In a cupboard door filled with loose twigs, something has to close the rebate that holds the twigs' ends, and press on them through sponge tape. It sits inside the cupboard.

Measured on the door's back, from the stile's inner edge and the twig field's mid-height:
- The rebate is 12 mm wide and 440 high, open to the back.
- The tape is 10 mm wide, centred 6 from the edge. Squeezed, it pushes back with an estimated 200 N over the full height.
- The stile has pilots for 3 × 25 screws, 21 from the edge, at mid-height and 180 above and below.
- On some stiles a washer for the door pull begins 34 from the edge.
- Nothing may stand into the twigs' opening.
- Owners take it off to change a broken twig.

Four go into each cabinet, so 400 a year, at the lowest cost.

A plain sawn strip is the cheapest thing that does this, and as it is hidden, ordinary pine will do. It is 440 mm long to cover the whole rebate, 30 wide and 8 thick.

The width runs from the stile's inner edge, where it stays out of the opening, to 4 mm short of the pull's washer. It covers the 12 mm rebate and bears on 18 mm of stile.

Three countersunk 3.2 mm holes match the pilots, so the strip comes off with a screwdriver. The tape pushes 15 mm to one side of the screws and the strip levers on its far edge, 9 mm to the other. Each screw therefore sees 200 × 24 / 9 / 3 = 178 N, modest for 17 mm of thread in pine.

Between screws the strip bends. At the middle hole, with the countersink taken off, the stress is (200 / 440) × 180² / 8 / (24 × 8² / 6) = about 7 MPa.

CAD program (FreeCAD, mm):

```python
"""Twig strip, lying flat.

X runs along its length from mid-height. Y runs from the screw line toward the
twigs, so the stile's inner edge is at Y = 21. Z = 0 is the countersunk back face.
"""

import FreeCAD as App
import Part
from FreeCAD import Vector

HEIGHT = 750
POST = 57
RAIL = 38
FOOT = 25
TOP_THICK = 38
GAP = 3
DOOR_RAIL = 73
STRIP_WIDE, STRIP_THICK, STRIP_SCREW, STRIP_PITCH = 30, 8, 21, 180  # STRIP_SCREW: from the stile's inner edge to the screws
SCREW_HOLE = 3.2
SCREW_HEAD = 6
CASE_TOP = HEIGHT - TOP_THICK
FLOOR_Z = FOOT + POST
OPENING = CASE_TOP - RAIL - FLOOR_Z
DOOR_HIGH = OPENING - 2 * GAP
FIELD_HIGH = DOOR_HIGH - 2 * DOOR_RAIL


def row(count, pitch, middle=0):
    return [middle + (n - (count - 1) / 2) * pitch for n in range(count)]


STRIP_SCREW_Z = row(3, STRIP_PITCH)

strip = Part.makeBox(
    FIELD_HIGH,
    STRIP_WIDE,
    STRIP_THICK,
    Vector(-FIELD_HIGH / 2, STRIP_SCREW - STRIP_WIDE, -STRIP_THICK),
)
for x in STRIP_SCREW_Z:
    hole = Part.makeCylinder(SCREW_HOLE / 2, STRIP_THICK + 2, Vector(x, 0, -STRIP_THICK - 1))
    # 90 degree countersink, as deep as its radius
    sink = Part.makeCone(0, SCREW_HEAD / 2, SCREW_HEAD / 2, Vector(x, 0, -SCREW_HEAD / 2))
    strip = strip.cut(hole).cut(sink)

result = strip
Part.show(result)
```
